A planetary gearbox is held by its front flange and drives a chain. Design the upright that holds it in a folded steel cradle.

All heights are from the shaft's axis:
- Gearbox: pilot 110 mm across and 10 mm long, four M8 threads on a 130 mm circle at 45°, flange 115 mm square.
- Cradle: its floor is 82 mm below the axis. Its walls are 208 mm apart inside and rise to 55 mm above the axis. The folds have a 3 mm inside radius.
- The chain runs 45 mm in front of the flange face and pulls with 7.4 kN, of which up to 6.4 kN is downward.
- A chain cover passes 16 mm in front of the flange face. Screw heads take up 8 mm of that.

Yearly need: 40. The space is enclosed and may be damp.

With 16 mm to the cover and 8 mm for screw heads, the upright can be at most 8 mm thick. I take 6 mm plate, which leaves 2 mm free.

The chain pulls 42 mm in front of the plate's middle, so its downward share bends the plate with 6.4 × 42 = 269 Nm. If the foot alone took that, its 198 mm width would see about 226 MPa, close to the 235 MPa yield of S235. The plate therefore fills the whole width between the walls and is welded to them too, so they share the load.

The lower corners are clipped by 5 mm to clear the folds. Above the walls the outline tapers to the gearbox's own width. A 110.3 mm bore takes the pilot, which centres the gearbox, so the four 9 mm screw holes only have to clamp. The plate is flat, so laser cutting gives the whole shape.

The model, in CadQuery:

```python
"""Drive plate, drawn lying flat: X is up, Z points toward the chain, and the origin is on the shaft's axis at the gearbox's flange face."""

import cadquery as cq

CLEARANCE = {3: 3.4, 4: 4.5, 5: 5.5, 6: 6.6, 8: 9, 10: 11, 12: 13.5}
RAIL_TOP = 375
WHEEL_R = 260
DRIVE_RISE = 200
DRIVE_Z = WHEEL_R + DRIVE_RISE
GEARBOX_SIZE = 115
GEARBOX_PILOT = 110
GEARBOX_BOLTS = 130
CRADLE_HALF = 104
CRADLE_T = 3
CRADLE_HIGH = 140
DRIVE_PLATE_T = 6

foot, shoulder, top = RAIL_TOP + CRADLE_T - DRIVE_Z, RAIL_TOP + CRADLE_HIGH - DRIVE_Z, GEARBOX_SIZE / 2 + 14
half = [(foot, CRADLE_HALF - 5), (foot + 5, CRADLE_HALF), (shoulder, CRADLE_HALF), (top, GEARBOX_SIZE / 2)]
plate = (
    cq.Workplane("XY")
    .polyline(half[::-1] + [(x, -y) for x, y in half])
    .close()
    .extrude(DRIVE_PLATE_T)
    .faces(">Z")
    .workplane(origin=(0, 0, 0))
    .hole(GEARBOX_PILOT + 0.3)
    .polarArray(GEARBOX_BOLTS / 2, 45, 360, 4)
    .hole(CLEARANCE[8])
)

result = plate
```
